- Moving wall of a vacuum chamber, driven by a rod that also tilts 2.3° each way.
- Stroke ±2.5 mm at 2,700 rpm, with up to 1 bar across it. 5,000 hours wanted.
- Holds three given inserts: a steel core (disc 32 × 2 mm, 12 mm hub, M6 stud), a 0.2 mm fabric ply, and a 65 mm PTFE film, 0.2 mm thick, on the gas side.
- Rim: clamped between a plastic ledge of 60 mm bore and a plastic part above. The gap is 1.7 mm out to 62.6 mm diameter and 3.2 mm from there to 67.6 mm.
- Below the hub: a shim on a 16 mm plastic neck. The shim is 0.5 mm as drawn, but is picked for each rod in steps of 0.05 mm to set the clearance under the roof. Vapour must not reach shim or stud.
- The chamber roof is 0.3 mm above the centre at top of stroke.
- Water and ethanol vapour.
- 6,000 a year.

Rubber has to flex here while the fabric carries the pressure, so I compression mould FKM round all three inserts in one shot.

The free web is 14 mm wide, from the core's edge to the clamp. At 2.5 mm of lift it lengthens by only 1.6%. I thin it to 1.6 mm where it bends most and let it thicken toward the core through large radii, so the bending isn't gathered at the steel edge. Life is still to be tested.

The gas side is flat inside the rim bead, which keeps dead room small under the close roof. At the rim the 2 mm web is squeezed to 1.7 mm, and a bead 4 mm high is squeezed by a fifth, which seals the chamber.

Below the hub a short sleeve of 15.6 mm bore grips the 16 mm neck past the shim and shuts vapour out.

The part in build123d (millimetres):

```python
"""Diaphragm. The hub tapers into a thin web; a sleeve grips the rod head, whatever the shim, and keeps the gas from stud and shim."""

from build123d import *

opening_d = 60
rod_l = 62
rod_top = 45.5
web_t = 2
bead_r = (32.5, 33.7)
bead_h = 4
core_d = 32
core_t = 2
waist_t, ply_t, facing_t = 1.6, 0.2, 0.2  # the free web, with its fabric ply and PTFE facing
shim_t = 0.5
rod_head_h = 10.5
stud_l = 22


def turned(profile):
    """Revolves points (radius, height); a third number rounds that corner."""
    with BuildPart() as part:
        with BuildSketch(Plane.XZ) as sketch:
            Polygon(*[point[:2] for point in profile], align=None)
            for r, z, rounding in [point for point in profile if len(point) > 2]:
                fillet(sketch.vertices().sort_by_distance((r, z))[0], rounding)
        revolve(axis=Axis.Z)
    return part.part


hub_z = rod_top + rod_head_h + shim_t - rod_l
disc_z = -web_t / 2 - core_t
core_profile = [(2.3, hub_z - stud_l), (3, hub_z - stud_l + 0.7), (3, hub_z), (6, hub_z), (6, disc_z), (core_d / 2 - 0.8, disc_z), (core_d / 2, disc_z + 0.8), (core_d / 2, -web_t / 2)]


def make_core():
    with BuildPart() as core:
        add(turned([(0, hub_z - stud_l), *core_profile, (0, -web_t / 2)]))
    return core.part


rim = [(bead_r[1], -web_t / 2), (bead_r[1], bead_h - web_t / 2 - 0.4), (bead_r[1] - 0.4, bead_h - web_t / 2), (bead_r[0] + 0.4, bead_h - web_t / 2), (bead_r[0], bead_h - web_t / 2 - 0.4), (bead_r[0], web_t / 2)]
ply_bore, ply_d, facing_d = 13.4, 2 * bead_r[1], 2 * bead_r[0]


def make_ply():
    """Polyamide fabric that carries the pressure, in the middle of the diaphragm; the mould centres it by its rim."""
    return make_washer(ply_bore, ply_d, ply_t, -ply_t / 2)


def make_facing():
    """Etched PTFE film on the gas side."""
    return make_washer(0, facing_d, facing_t, web_t / 2 - facing_t)


def make_washer(bore, outside, thickness, z=0):
    return turned([(bore / 2, z), (outside / 2, z), (outside / 2, z + thickness), (bore / 2, z + thickness)])


cored = True

sleeve_z, under_z, waist_z = hub_z - 2.5, disc_z - 1, web_t / 2 - waist_t
with BuildPart() as diaphragm:
    add(turned([(0, hub_z), (7.8, hub_z), (7.85, sleeve_z + 0.6), (8.3, sleeve_z), (9.2, sleeve_z), (9.4, under_z), (core_d / 2, under_z, 2), (20.5, waist_z, 6), (28, waist_z, 10),
                (opening_d / 2, -web_t / 2), *rim, (0, web_t / 2)]))
    if cored:
        add([make_core(), make_ply(), make_facing()], mode=Mode.SUBTRACT)

result = diaphragm.part
```
